Where a robot's wrist joint turns, 0.7 mm separates the housing's flat face from the edge of the next link. This piece fills most of that slit, so that grit does not reach the shaft seal inside and the two neighbours cannot rub. It lies round a 62 mm hub that turns at up to 180°/s, and a silicone band surrounds it, moulded to 78.8 mm inside diameter and stretched on to the next link's 79.6 mm lip. The joint's own bearing carries all load. The slit sees dust and splashes, and 3,000 pieces are needed a year.

Nothing presses on the ring, so it only has to be thin, smooth and cheap. PET film slides well, does not swell in splashes, and a steel-rule die cuts the ring in one stroke.

Film of 0.5 mm leaves 0.2 mm of the slit open. That is enough for the ring to float and not drag on the drive, yet it closes most of the way for grit.

The hole is 63 mm, 0.5 mm clear of the hub all round. The outside is 78 mm, 0.8 mm inside the stretched band all round. The ring can slip 0.5 mm sideways before its hole meets the hub, which still leaves 0.3 mm, so the ring can't push the band off its seat. It is trapped by its neighbours and needs no fixing. It can also go in either way up. At 39 mm radius and 180°/s its edge slides at about 0.12 m/s, so wear should be slow.

CAD program (CadQuery, mm):

```python
"""Small glide ring."""

import cadquery as cq

BAND_THICK = 1.2
BAND_GRIP = 0.4  # a side; the band stretches so far on its lip, and is drawn as moulded
GLIDE_THICK = 0.5

r = 41
hub_d = 62  # reducer
lip_r = r - BAND_THICK

glide_ring = (
    cq.Workplane("XY")
    .circle(lip_r - BAND_GRIP - 0.4)
    .circle(hub_d / 2 + 0.5)
    .extrude(GLIDE_THICK)
)

result = glide_ring
```
